A robot's elbow turns in a fork at the top of its upper arm. It can't be put into a closed fork, so one prong must come off; that prong is your part.

Origin: the elbow's axis, in the arm's middle plane. The arm offers a flat face 62 mm out, from 93 to 208 below the axis, with a 6 mm dowel 106 below. A motor's end, 46 mm across, stands 5 mm proud of that face, 179 below and 3 back. The elbow's side turns 49 out; a notch in its rim, 4 wide and from 69 behind the axis outward, lines up with one in your part at the joint's zero. Its spigot carries a bearing, 100 mm outside and 10 wide, from 52 to 62 out. The reducer in the other prong fixes the elbow's place.

The harness comes through the arm's face 132 to 164 below, is clamped on your part by two M4 screws 52 mm apart, and leaves through the bearing. An oval cover closes the outside, 98 out. Expect up to 2.2 kN fore and aft at the bearing. We need 300 a year.

With a hollow for the harness and a curved outside, this is a casting: A356 in sand, round one core, milled from both sides.

The reducer already places the elbow, so nothing here may fight it. The bearing seat is 11 mm deep for a 10 mm ring, which can slide. The dowel enters a slot that points to the axis: it stops the piece turning, while the bearing decides where it stands before the screws are tightened.

Four M8 screws hold it, in counterbores. The load acts 146 mm above their middle and asks 2.2 x 146 = 320 N m. At 15 kN each, about what the casting bears under their heads, they grip with 450 on a 50 mm radius. The direct push uses up most of the rest, and the dowel backs them.

A 50 mm recess, 6.3 mm deep, clears the motor's end by 1.3 mm. The inner face stands 50.5 mm out, 1.5 mm from the elbow. A rib across the hollow carries the clamp, and the outer rim is tapped for seven M4 cover screws.

CAD program (CadQuery, mm):

```python
"""Side piece. The origin is on the shoulder's axis (J2), 430 below the elbow's (J3); the piece lies toward -y, and +x is the front."""

import math
import cadquery as cq


def belt_centres(pitch, n1, n2, teeth):
    """The centre distance of a round-tooth timing belt over a motor's pulley (n1) and a driven one (n2)."""
    r1, r2 = [n * pitch / math.tau for n in (n1, n2)]
    c = pitch * teeth / 2
    for _ in range(30):
        a = math.asin((r1 - r2) / c)
        c = (pitch * teeth - r1 * (math.pi + 2 * a) - r2 * (math.pi - 2 * a)) / (2 * math.cos(a))
    return c


UPPER_ARM = 430  # J2 to J3
MOTOR_CAP = 46
SLOT_PLAY = 1  # of a dowel that only clocks, either way along its slot
J3_BEARING = (80, 100, 10)
FLOAT = 1
STOCK = 2  # left on faces that are machined
DRAFT = math.tan(math.radians(1.1))  # faces along the pull lean away from the parting
PRINT = 25  # length of a core print
CLAMP_PITCH = 52
PRONG_R, PRONG_IN, ARM_WALL = 74, 50.5, 5.5
ARM_PROFILE = [(0, 80, 80), (45, 73, 75), (90, 60, 68), (146, 49, 61), (196, 45, 58), (250, 46, 58), (290, 49, 58), (330, 56, 61), (380, 68, 69), (UPPER_ARM, PRONG_R, PRONG_R)]  # z, front, back
ARM_WIDTH = [(-100, 53, 5), (0, 53, 5), (60, 54, 6), (110, 57, 9), (170, 62, 14), (220, 71, 17), (265, 81, 18), (320, 90, 15), (380, 95, 7), (430, 96, 4), (520, 96, 4)]  # z, half width, crown
ARM_SPAN, ARM_BULGE, ARM_EDGE = 110, 11, 5  # front and back fall away by the bulge at that distance from the middle
VALLEY_DEPTH = 2.5
J3 = (0, UPPER_ARM)
OVAL = [(64, 0), (57, -48), (36, -95), (0, -114)]
OVAL_Y = 98
OVAL_RIM = (14, 87)
OVAL_SCREWS = [(28, 48), (-28, 48), (-56, 0), (-49, -48), (0, -105), (49, -48), (56, 0)]
SPLIT_Y, SPLIT_BOTTOM, STUB_TOP = -62, 222, 337  # the side piece parts from the arm on flat, milled faces
SIDE_SCREWS = [([(35, 318), (-41, 318)], 25), ([(32, 249), (-39, 249)], 16)]  # places, length
SIDE_GRIP, SIDE_SINK = 11, 15
SIDE_DOWEL = (0, 324)  # the J3 bearing locates the side piece; one dowel in a slot that points to J3 only clocks it
SPLIT_WINDOW = (-44, 22, 266, 298)
J3_MOTOR = (-3, UPPER_ARM - math.sqrt(belt_centres(5, 28, 35, 103) ** 2 - 3**2))
HUB_FACE_Y = -52
BEARING_FLOOR = HUB_FACE_Y - J3_BEARING[2] - FLOAT
J3_ZERO_R = 69
SIDE_CLAMP, SIDE_CLAMP_Y = (0, 364), -69
CLAMP_SPOTS = [(CLAMP_PITCH / 2, SIDE_CLAMP[1]), (-CLAMP_PITCH / 2, SIDE_CLAMP[1])]


def across(y, centre=(0, 0)):
    """A side view, in x and z, at that y. It looks toward -y."""
    return cq.Workplane("XZ", origin=(centre[0], y, centre[1]))


def span(a, b, radius, spots):
    """Cylinders from a down to b along Y."""
    return across(a).pushPoints(spots).circle(radius).extrude(a - b)


def block(x0, x1, y0, y1, z0, z1):
    return cq.Workplane("XY", origin=(x0, y0, z0)).box(x1 - x0, y1 - y0, z1 - z0, centered=False)


def slab(a, b, u0, u1, v0, v1, radius):
    """A block from a down to b along Y with the edges along that axis rounded."""
    return across(a, ((u0 + u1) / 2, (v0 + v1) / 2)).rect(u1 - u0, v1 - v0).extrude(a - b).edges("|Y").fillet(radius)


def tapped(part, y, spots, depth):
    """M4 threads from that y inward, with their core holes."""
    return (
        part.copyWorkplane(across(y))
        .pushPoints(spots)
        .hole(4, depth)
        .pushPoints(spots)
        .hole(3.3, depth + 2.5 * 0.7)
    )


def arm_profile(wall=0):
    """The upper arm from the side: barrel, waist and prong. Front and back are slightly convex."""
    sections = []
    for y in (-ARM_SPAN, 0, ARM_SPAN):
        less = [wall + ARM_BULGE * abs(y) / ARM_SPAN * min(z / 150, 1) for z, _, _ in ARM_PROFILE]
        front = [(f - d, z) for (z, f, _), d in zip(ARM_PROFILE, less)]
        back = [(d - b, z) for (z, _, b), d in zip(ARM_PROFILE, less)]
        sections.append(
            across(y)
            .moveTo(*front[0])
            .threePointArc((0, -front[0][0]), back[0])
            .spline(front, tangents=[(0, 1), (0, 1)])
            .spline(back, tangents=[(0, 1), (0, 1)])
            .moveTo(*front[-1])
            .threePointArc((0, UPPER_ARM + front[-1][0]), back[-1])
            .wire()
            .val()
        )
    return cq.Workplane(obj=cq.Solid.makeLoft(sections))


def arm_plan(wall=0):
    """The upper arm from the front, with crowned sides."""
    sections = []
    for z, half, crown in ARM_WIDTH:
        middle, end = half - wall, half - wall - crown
        sections.append(
            cq.Workplane("XY", origin=(0, 0, z))
            .moveTo(90, end)
            .threePointArc((0, middle), (-90, end))
            .lineTo(-90, -end)
            .threePointArc((0, -middle), (90, -end))
            .close()
            .val()
        )
    return cq.Workplane(obj=cq.Solid.makeLoft(sections))


def fork_gap(wall=0):
    """The room beside the prong, which opens to the front and the back."""
    half = PRONG_IN + wall
    end = half + DRAFT * 100
    return cq.Workplane("XY").polyline([(-100, 0), (-100, -end), (0, -half), (100, -end), (100, 0)]).close().extrude(600)


def oval(y, inset=0):
    """The egg-shaped outline of an elbow cover, about J3."""
    (r, _), (x1, z1), (x2, z2), (_, tip) = OVAL
    k, r, tip = (r - inset) / r, r - inset, tip + inset
    side = [(x1 * k, z1 * tip / OVAL[-1][1]), (x2 * k, z2 * tip / OVAL[-1][1])]
    egg = across(y, J3).moveTo(r, 0).threePointArc((0, r), (-r, 0))
    for s in (1, -1):
        egg = egg.spline([(s * r, 0), *[(s * x, z) for x, z in side], (0, tip)], tangents=[(0, -1), (-s, 0)])
    return egg.wire()


def side_piece_outside():
    """Body, prong and the pad of the oval cover, down to the milled faces of the split."""
    bottom, step = SPLIT_BOTTOM + 0.2, STUB_TOP + 0.2
    limits = (
        cq.Workplane("YZ")
        .polyline([(SPLIT_Y, bottom), (SPLIT_Y, step), (-45, step), (-45, 600), (-150, 600), (-150, bottom)])
        .close()
        .extrude(100, both=True)
    )
    return (
        arm_profile()
        .intersect(arm_plan())
        .edges()
        .filter(lambda e: e.BoundingBox().ymax < -40)
        .fillet(ARM_EDGE)
        .union(oval(-OVAL_Y, 0.5).extrude(-60))
        .cut(fork_gap())
        .intersect(limits)
    )


def oval_window():
    sections = [oval(-y, OVAL_RIM[0] + DRAFT * (y - OVAL_Y)).val() for y in (OVAL_RIM[1] - 12, OVAL_Y + PRINT + 5)]
    return cq.Workplane(obj=cq.Solid.makeLoft(sections))


def side_piece_core():
    """The inside of the prong, behind the rim of the oval cover."""
    rib_y = SIDE_CLAMP_Y - STOCK
    x, z = SIDE_CLAMP
    return (
        arm_profile(ARM_WALL + VALLEY_DEPTH)
        .intersect(arm_plan(ARM_WALL))
        .intersect(block(-99, 99, -OVAL_RIM[1], -56, SPLIT_WINDOW[2], 600))
        .cut(fork_gap(ARM_WALL - 0.5))
        .cut(block(-99, 99, SPLIT_Y - 7, 0, SPLIT_WINDOW[2] - 5, STUB_TOP + 6))
        .cut(span(-50, -110, SIDE_SINK / 2 + 4, SIDE_SCREWS[0][0]))
        .cut(span(-40, BEARING_FLOOR - 4, J3_BEARING[1] / 2 + 7, [J3]))
        .cut(span(-50, rib_y, 5.5, CLAMP_SPOTS))
        .cut(block(x - CLAMP_PITCH / 2, x + CLAMP_PITCH / 2, rib_y, -50, z - 2.5, z + 2.5))  # the harness is clamped on this rib
        .union(span(-15, -75, J3_BEARING[1] / 2 - 3, [J3]))
        .union(slab(-25, SPLIT_Y - 10, *SPLIT_WINDOW[:2], SPLIT_WINDOW[2] + 0.5, SPLIT_WINDOW[3], 8))
        .union(slab(SPLIT_Y - 2.5, SPLIT_Y - 10, -27, 20, SPLIT_WINDOW[3] - 10, STUB_TOP - 22, 6))  # the harness turns up here
        .union(oval_window())
    )


piece = side_piece_outside().cut(side_piece_core())

# for the J3 motor's encoder
piece = piece.cut(span(SPLIT_Y, -68.3, (MOTOR_CAP + 4) / 2, [J3_MOTOR]))

# slot of the dowel
x, z = SIDE_DOWEL
piece = piece.cut(slab(SPLIT_Y, SPLIT_Y - 10, x - 3, x + 3, z - 3 - SLOT_PLAY, z + 3 + SLOT_PLAY, 2.6))

# hub face and bearing seat, with a lead-in chamfer
hub_r, seat_r, lead = J3_BEARING[1] / 2 + 5, J3_BEARING[1] / 2, 0.5
seat = (
    cq.Workplane("XY", origin=(0, 0, UPPER_ARM))
    .polyline([
        (0, -48),
        (hub_r, -48),
        (hub_r, HUB_FACE_Y),
        (seat_r + lead, HUB_FACE_Y),
        (seat_r, HUB_FACE_Y - lead),
        (seat_r, BEARING_FLOOR),
        (0, BEARING_FLOOR),
    ])
    .close()
    .revolve(360, (0, 0), (0, 1))
)
piece = piece.cut(seat)

# one of two notches across the joint that stand in line at its zero
piece = piece.cut(slab(-PRONG_IN, -PRONG_IN - 4.5, -J3_ZERO_R - 14, -J3_ZERO_R, UPPER_ARM - 2, UPPER_ARM + 2, 1.9))

# seat of the harness clamp
piece = piece.cut(slab(SIDE_CLAMP_Y, SIDE_CLAMP_Y - 4, -33.5, 33.5, SIDE_CLAMP[1] - 7, SIDE_CLAMP[1] + 7, 4.5))

piece = tapped(piece, -OVAL_Y, [(x, z + UPPER_ARM) for x, z in OVAL_SCREWS], 7.5)
piece = tapped(piece, SIDE_CLAMP_Y, CLAMP_SPOTS, 8)

for spots, length in SIDE_SCREWS:
    head_seat = SPLIT_Y - length + SIDE_GRIP
    piece = (
        piece.copyWorkplane(across(head_seat - 20))
        .pushPoints(spots)
        .cboreHole(9, SIDE_SINK, 20, 20 + length - SIDE_GRIP + 1)
    )

result = piece
```
